- Clamps the exhaust reed of a small vacuum pump and limits how far it opens, 23 times a second.
- Datum: axis of an M3 screw and the top of the reed, which lies on a flat plate.
- Reed: 0.1 mm spring steel. Its tip is 21.7 mm from the datum. It bends from 4 mm onward and must not be bent beyond about 300 MPa.
- Port below the reed: 6.5 mm diameter, centred at 17 mm. The open reed should not throttle it.
- Behind the screw, at 5 mm, the reed has a 2.1 mm hole over a socket of the same width, 1 mm deep. The reed must not turn.
- Free width: 9 mm to either side of the datum. Height is ample.
- Warm air, up to 70 °C, with traces of solvent.
- 40,000 needed each year.

Air leaves round the reed's rim, so the gap matches the port's area once the lift is a quarter of its diameter: 6.5 / 4 = 1.6 mm. More lift only adds stress and closing time.

The stop is a strip of 304, 8 mm wide and 1 mm thick. It lies flat up to 4 mm in front of the screw, then bends up by 8° and runs on for 16 mm. This puts it 1.8 mm above the port's centre, where the reed sees about 300 MPa. It ends 20.5 mm from the screw, so it catches the reed close to its tip.

The bend has an inside radius of 4 mm. On the reed's side that makes a curve of 5 mm radius, with no edge.

Behind the screw a 2 mm pip, half-sheared 0.6 mm deep, passes through the reed into the socket and keys it. Blank, hole, pip and bend are all press work, which suits 40,000 a year.

The model, in CadQuery:

```python
"""Reed stop."""

import math
import cadquery as cq

REED_HOLE = 3.1
REED_TAIL = 7.7
PIP = 5
PIP_D = 2
PIP_H = 0.6
KEEPER_W, KEEPER_T = 8, 1
STOP_L, STOP_R, REED_LIFT = 16, 4, 8


def bend(radius, angle, along=0):
    """A point (y, z) on the bend, or further along its tangent."""
    a = math.radians(angle)
    return (
        KEEPER_W / 2 + radius * math.sin(a) + along * math.cos(a),
        KEEPER_T + STOP_R - radius * math.cos(a) + along * math.sin(a),
    )


inner, outer = STOP_R, STOP_R + KEEPER_T

stop = (
    cq.Workplane("YZ")
    .moveTo(-REED_TAIL, 0)
    .lineTo(KEEPER_W / 2, 0)
    .threePointArc(bend(outer, REED_LIFT / 2), bend(outer, REED_LIFT))
    .lineTo(*bend(outer, REED_LIFT, STOP_L))
    .lineTo(*bend(inner, REED_LIFT, STOP_L))
    .lineTo(*bend(inner, REED_LIFT))
    .threePointArc(bend(inner, REED_LIFT / 2), (KEEPER_W / 2, KEEPER_T))
    .lineTo(-REED_TAIL, KEEPER_T)
    .close()
    .extrude(KEEPER_W / 2, both=True)
)

stop = stop.cut(cq.Workplane("XY").circle(REED_HOLE / 2).extrude(KEEPER_T))

half_shear = cq.Workplane("XY").moveTo(0, -PIP).circle(PIP_D / 2).extrude(-PIP_H)
stop = stop.union(half_shear).cut(half_shear.translate((0, 0, KEEPER_T)))

result = stop
```
